- Covers the tail end of a linear axis, so that nobody touches the turning shaft and dust stays out.
- Distances run outward from the rail's end face; heights from the machine's surface, which the part must not touch.
- Rail end: 82 mm wide at the foot, 37 mm high; above that a body 56 mm wide, up to 61 mm. The body has a 3.2 mm slot along each side at height 55.
- Bearing block on the rail end: 7 mm thick, from height 2.4; 78 mm wide up to 35.5, then 53 mm wide up to 61.
- Four 7 mm screw heads on the block reach 11 mm out, 34 mm either side of centre, at heights 8 and 30.
- Shaft end: 10 mm across, height 41, reaches 10.5 mm out.
- The block has two M3 threads 22 mm either side, height 14.
- Load: knocks from hands and tools. 1,000 a year.

A stepped shell with screw bosses would take long to mill, and a thousand a year pays for a simple two-plate mould. ABS takes knocks well enough.

The cap is 14 mm long with a 1.6 mm wall. That leaves 12.4 mm inside, 1.4 mm more than the screw heads need. At the rim the wall stands 0.4 mm off the bearing block. The lower edge is 0.4 mm above the machine's surface, so the rail's own feet do the bearing.

Two bosses stand on the block and set the cap's position. Each has 2 mm of plastic under an M3 × 8 screw, which leaves 6 mm for the block's thread. The heads are sunk in 6 mm recesses.

Walls and bosses have 1° of draft, and the outer edges are rounded by 0.8 mm. A notch in each side, 3.6 mm wide, continues the line of the body's slot.

The part in FreeCAD (millimetres):

```python
"""End cap."""

import math
import FreeCAD as App
import Part
from FreeCAD import Vector

CLEARANCE = {3: 3.4, 4: 4.5}
COUNTERBORE = {3: 6, 4: 7.5}
BASE_W = 80
FOOT_W = 82
END_LIFT = 0.4  # of the cap, so that only the rail's feet bear on the machine
SLOT_Z = 55
TAIL_T = 7
CAP_L, CAP_W, CAP_H, CAP_LEDGE_H, CAP_R = 14, 57, 63, 37.5, 1.5
CAP_WALL, DRAFT, ROOT_R = 1.6, 1, 0.5
CAP_NOTCH_L, CAP_NOTCH_W = 4.5, 3.6
CAP_SCREWS = [(side * 22, 14) for side in (-1, 1)]
CAP_BOSS_D, CAP_BOSS_FLOOR = 9.5, 2
COVER_EDGE_R = 0.8

X_DIR = Vector(1, 0, 0)


def mirrored(half):
    """The whole outline from its right half, which is listed from the bottom up."""
    return [*half, *[(-a, *rest) for a, *rest in reversed(half)]]


def stepped(low_w, low_h, high_w, high_h, radius, bottom=0, inner=0):
    """The section of the module: a wide step below, a narrow body above."""
    return mirrored([(low_w / 2, bottom, radius), (low_w / 2, low_h, radius), (high_w / 2, low_h, inner), (high_w / 2, high_h, radius)])


def rounded(corners):
    """A closed wire through (point, radius) corners."""
    bends = []
    for i, (point, radius) in enumerate(corners):
        back = (corners[i - 1][0] - point).normalize()
        ahead = (corners[(i + 1) % len(corners)][0] - point).normalize()
        half_angle = back.getAngle(ahead) / 2
        reach = radius / math.tan(half_angle)
        middle = point + (back + ahead).normalize() * (radius / math.sin(half_angle) - radius)
        bends.append((point + back * reach, middle, point + ahead * reach))
    edges = []
    for i, (start, middle, end) in enumerate(bends):
        edges.append(Part.LineSegment(bends[i - 1][2], start).toShape())
        if corners[i][1]:
            edges.append(Part.Arc(start, middle, end).toShape())
    return Part.Wire(edges)


def section_at(x, corners):
    return rounded([(Vector(x, y, z), radius) for y, z, radius in corners])


def cap_outline(inset, radius):
    """The end cap's rim, or a line so far inside it."""
    return stepped(FOOT_W - 2 * inset, CAP_LEDGE_H - inset, CAP_W - 2 * inset, CAP_H - inset, radius, END_LIFT + inset, CAP_R + inset)


def drafted(inset, radius, length, edge_r):
    """A block from the rim's plane, drafted inwards, with its far edges rounded."""
    draw = length * math.tan(math.radians(DRAFT))
    rim = section_at(0, cap_outline(inset, radius))
    end = section_at(length, cap_outline(inset + draw, radius - draw))
    block = Part.makeLoft([rim, end], True, True)
    return block.makeFillet(edge_r, [e for e in block.Edges if e.CenterOfMass.x > length - 0.01])


def cap_room():
    return drafted(CAP_WALL, 1, CAP_L - CAP_WALL, ROOT_R)


def cap_boss(y, z):
    height = CAP_L - TAIL_T - CAP_WALL / 2
    radius = CAP_BOSS_D / 2
    return Part.makeCone(radius, radius + height * math.tan(math.radians(DRAFT)), height, Vector(TAIL_T, y, z), X_DIR)


def cap_sink(y, z):
    depth = CAP_L - TAIL_T - CAP_BOSS_FLOOR
    head = Part.makeCone(COUNTERBORE[3] / 2, (COUNTERBORE[3] + 0.4) / 2, depth, Vector(CAP_L - depth, y, z), X_DIR)
    shank = Part.makeCylinder(CLEARANCE[3] / 2, CAP_L - TAIL_T, Vector(TAIL_T, y, z), X_DIR)
    return head.fuse(shank)


def cap_notches():
    """The slots in the body's sides run out in them."""
    taper = CAP_NOTCH_L * math.tan(math.radians(3))
    y = -BASE_W / 2
    notch = rounded([
        (Vector(0, y, SLOT_Z - CAP_NOTCH_W / 2), 0),
        (Vector(CAP_NOTCH_L, y, SLOT_Z - CAP_NOTCH_W / 2 + taper), 1),
        (Vector(CAP_NOTCH_L, y, SLOT_Z + CAP_NOTCH_W / 2 - taper), 1),
        (Vector(0, y, SLOT_Z + CAP_NOTCH_W / 2), 0),
    ])
    return Part.Face(notch).extrude(Vector(0, BASE_W, 0))


cap = drafted(0, CAP_R, CAP_L, COVER_EDGE_R)
cap = cap.cut(cap_room()).cut(cap_notches())
cap = cap.multiFuse([cap_boss(y, z) for y, z in CAP_SCREWS]).removeSplitter()
for y, z in CAP_SCREWS:
    cap = cap.cut(cap_sink(y, z))

result = cap
Part.show(result)
```
